Needed: the trunk of a push-together toy astronaut, about 13 mm from hips to neck, that looks like a space suit. Datum: the foot of the hip peg; y aft, z up, in mm.
- Legs: one upright peg, 3.0 mm thick and 2.6 long. The lap around it rises 5 degrees toward the front.
- Helmet: a peg of 3.0 x 2.8 comes straight down at z 12.9, on the same axis.
- Arms: a peg of 2.5 x 2.2 enters each side, 0.7 ahead of that axis, at z 8.4. The arms' flat shoulders meet the trunk 6.9 from the middle.
- Each joint holds by this part's grip on its peg; children pull them apart and push them together again.
- The seat's back is 4.5 behind the axis at the hips.
- 100,000 a year.

A solid trunk of this size would sink as it cools, so I mould it in ABS as a shell with walls of about 1.5 mm, open at the lap. Down its middle runs a tube that holds both upright pegs. A web across the tube, halfway up, separates the hip socket from the neck socket.

All four sockets must hold by themselves. Each touches its peg on four narrow ribs, 0.09 mm tight, which crush a little and spare the thin walls. The sockets are deeper than their pegs, so the joints close fully.

The underside is cut at the same 5 degrees as the lap, while the sockets stay upright, so the parts push together in a straight line. Round pads, 4.6 mm across, give the arms flat faces at 6.9 mm. Only the shoulders need slides in the mould, which form the holes and the pads around them. Two collar rings and a raised zip make the suit.

CAD program (CadQuery, mm):

```python
"""Torso. The brief's datum, the foot of the hip peg, lies at y 34.4, z 56.6 here."""

from math import cos, radians, sin, tan
import cadquery as cq

WALL = 1.2
DRAFT = 0.6  # degrees; faces up to 3 mm deep go without
SLOPE = tan(radians(DRAFT))
PRESS = 0.01  # a peg is so much thicker than its nominal size
RIB_PRESS, RIB_HIGH, RIB_ARC = 0.09, 0.12, 20  # four crush ribs grip a peg that holds by itself
LEAD = 0.3  # lead-in chamfer
PEG_D = 2.5
SEAT_L = 3.0
BIG_PEG_D = 3.0
LEAN = 5.0
HIP_AT = (34.4, 56.6)
NECK_Z, SHOULDER, SHOULDER_PAD_X = 69.5, (8.3, 33.7, 65.0), 6.9
TORSO_PLANS = {55.5: [(2.2, 28.0), (5.9, 28.7), (7.0, 35.6), (5.9, 37.4)],
               65.5: [(2.2, 28.9), (5.6, 29.6), (6.6, 35.4), (5.6, 37.2)],
               67.6: [(2.0, 29.8), (5.0, 30.5), (6.4, 35.3), (5.4, 37.15)],
               68.8: [(1.8, 31.4), (4.2, 32.0), (5.9, 35.0), (5.0, 37.0)]}
TORSO_WEB = 63.0  # between the neck's socket and the hips'
TORSO_ROOM = {55.5: [(4.6, 29.7), (5.5, 35.8)], 65.5: [(3.9, 30.4), (4.4, 35.6)], 66.8: [(3.3, 31.4), (4.2, 35.5)]}
UP = (0, 0, 1)
DOWN = (0, 0, -1)


def outline(z, points, radius=0):
    sketch = cq.Sketch().polygon([*points, points[0]])
    if radius:
        sketch = sketch.vertices().fillet(radius).reset()
    return sketch.moved(cq.Location((0, 0, z)))


def patch(z, u0, u1, v0, v1):
    return outline(z, [(u0, v0), (u1, v0), (u1, v1), (u0, v1)])


def both_sides(half):
    return [*half, *[(-u, v) for u, v in reversed(half)]]


def tiers(plans, radius=0):
    sketches = [outline(z, both_sides(half), radius) for z, half in plans.items()]
    return cq.Workplane("XY").placeSketch(*sketches).loft(ruled=True)


def placed(body, at, way):
    """Moves a body from the origin to a place, its z axis along way (which is square to y)."""
    return cq.Workplane(obj=body.val().moved(cq.Location(cq.Plane(at, (0, 1, 0), way))))


def turned(profile):
    """A round feature: profile is (radius, distance along z)."""
    points = [(0, profile[0][1]), *profile, (0, profile[-1][1])]
    return cq.Workplane("XZ").polyline(points).close().revolve(360, (0, 0, 0), (0, 1, 0))


def boss(at, way, d, length, slope=SLOPE):
    """Drafted, d across at its far end."""
    return placed(turned([(d / 2 + length * slope, 0), (d / 2, length)]), at, way)


def socket(d=PEG_D, depth=SEAT_L, lead=LEAD):
    """Straight where it grips its peg, drafted beyond."""
    beyond = [(d / 2 - (depth - SEAT_L) * 2 * SLOPE, depth)] if depth > SEAT_L + LEAD else []
    return turned([(d / 2 + lead, 0), (d / 2, lead), (d / 2, SEAT_L if beyond else depth), *beyond])


def ribbed_socket(at, way, d=PEG_D, depth=SEAT_L, lead=LEAD):
    """Only its four narrow ribs touch the peg. They crush, which keeps the boss round them under 20 MPa."""
    r = (d + PRESS - RIB_PRESS) / 2
    flute = (
        cq.Workplane("XZ")
        .moveTo(r - 0.2, 0)
        .rect(0.2 + RIB_HIGH, min(depth, SEAT_L), centered=False)
        .revolve(90 - RIB_ARC, (0, 0, 0), (0, 1, 0))
    )
    body = socket(2 * r, depth, lead)
    for k in range(4):
        body = body.union(flute.rotate((0, 0, 0), (0, 0, 1), 90 * k + RIB_ARC / 2))
    return placed(body, at, way)


def under_lap():
    """All that lies under the astronaut's lap, which leans back with him."""
    line = [(y, HIP_AT[1] + (HIP_AT[0] - y) * tan(radians(LEAN))) for y in (0, 60)]
    return cq.Workplane("YZ").polyline([*line, (60, 30), (0, 30)]).close().extrude(30, both=True)


def shoulder_hole(side):
    return ribbed_socket((side * SHOULDER_PAD_X, *SHOULDER[1:]), (-side, 0, 0), depth=3.2, lead=0.2)


def collar(wide, deep, y, top, dip_from, dip):
    ring = (
        cq.Workplane("XY", origin=(0, y, 65.6))
        .ellipse(wide, deep)
        .workplane(offset=top - 0.3 - 65.6)
        .ellipse(wide - 0.1, deep - 0.1)
        .workplane(offset=0.3)
        .ellipse(wide - 0.4, deep - 0.4)
        .loft(ruled=True)
    )
    slant = cq.Plane((0, dip_from, top), (1, 0, 0), (0, -sin(radians(dip)), cos(radians(dip))))
    return ring.cut(cq.Workplane(slant).rect(40, 40).extrude(20))


hip_y, hip_z = HIP_AT
torso = tiers(TORSO_PLANS, 0.9)

# two collar rings, low in front
torso = torso.union(collar(5.0, 4.0, 33.0, NECK_Z - 1.0, 34.0, 11))
torso = torso.union(collar(4.1, 3.5, 33.5, NECK_Z, 32.4, 25))

# zip
torso = torso.union(
    cq.Workplane("XY")
    .placeSketch(
        patch(55.5, -0.95, 0.95, 27.7, 29.0),
        patch(65.5, -0.8, 0.8, 28.6, 30),
        patch(66.8, -0.75, 0.75, 29.1, 31),
    )
    .loft(ruled=True)
)

# shoulder pads
torso = torso.union(
    cq.Workplane("YZ", origin=(-SHOULDER_PAD_X, *SHOULDER[1:])).circle(4.6 / 2).extrude(2 * SHOULDER_PAD_X)
)

# hollow round a central tube
torso = torso.cut(tiers(TORSO_ROOM).cut(boss((0, hip_y, 68), DOWN, BIG_PEG_D + 2 * WALL, 13)))

torso = torso.cut(under_lap())
torso = torso.cut(ribbed_socket((0, hip_y, NECK_Z), DOWN, BIG_PEG_D, NECK_Z - TORSO_WEB - WALL / 2))
torso = torso.cut(ribbed_socket((0, hip_y, hip_z - 0.2), UP, BIG_PEG_D, TORSO_WEB - WALL / 2 - hip_z + 0.2))
for s in (-1, 1):
    torso = torso.cut(shoulder_hole(s))

result = torso
```
